- Job: a fixed tube up the middle of a robot's turning base joint. It keeps the cables inside it apart from the gear grease outside.
- Datum: the ledge at the bottom of its seat in the iron base; heights run upward.
- Seat: bore 116 mm, 24 deep. The ledge has a 100 mm opening.
- Around it: a fixed reducer part with a 114 mm bore from 24 to 60, then a hollow input with a 116 mm bore up to 202, turning at up to 760 rpm.
- Seal: a 110 × 130 × 12 lip seal in the turret, from 210 to 222. It is pushed down over the pipe's top, and turns round the pipe at up to 16 rpm.
- A plastic cable liner goes in from above. Its wide collar rests on the rim and must clear the turret's face at 222 by 10 mm. Leave at least 95 mm of bore.
- No load but seal friction. 1,000 a year.

The pipe must stand still, stay grease-tight and give a lip seal a lasting track. I turn it from C45 tube, because C45 can be hardened where the seal runs.

The foot is 116.08 mm in a 116 mm bore, so it presses in with 0.08 mm over its 24 mm length and needs no screws. Above it the body is 111 mm, which leaves 1.5 mm all round in the tightest bore.

The seal's land is 110 mm, hardened and ground, from 204 mm up. The top 10 mm tapers by 2.7 mm a side, about 15°, so that the lip can slide down over the end without being cut. Full diameter ends at 224, just above the seal.

The total length of 234 mm puts the liner's collar 12 mm above the turret. The 100 mm bore leaves 5 mm of wall at the land. Only foot and land are ground, and the pipe is blackened.

The part in CadQuery (millimetres):

```python
"""Cable pipe."""

import cadquery as cq

LEAD_IN = 0.5
PRESS = 0.02

J1_SEAT = 194
PIPE_D, PIPE_BORE, PIPE_FOOT, PIPE_Z = 110, 100, 116, 170

foot_r = PIPE_FOOT / 2 + 2 * PRESS
foot_length = J1_SEAT - PIPE_Z
body_r = (PIPE_D + 1) / 2
body_top = foot_length + 180
end_r = PIPE_D / 2
length = body_top + 30
bore_r = PIPE_BORE / 2
ramp_rise, ramp_length = 2.7, 10

# (radius, z): up the outside, then down the bore
profile = [
    (foot_r - LEAD_IN, 0),
    (foot_r, LEAD_IN),
    (foot_r, foot_length - LEAD_IN),
    (foot_r - LEAD_IN, foot_length),
    (body_r, foot_length),
    (body_r, body_top),
    (end_r, body_top),
    (end_r, length - ramp_length),
    (end_r - ramp_rise, length),
    (bore_r + LEAD_IN, length),
    (bore_r, length - LEAD_IN),
    (bore_r, LEAD_IN),
    (bore_r + LEAD_IN, 0),
]

result = cq.Workplane("XZ").polyline(profile).close().revolve(360, (0, 0, 0), (0, 1, 0))
```
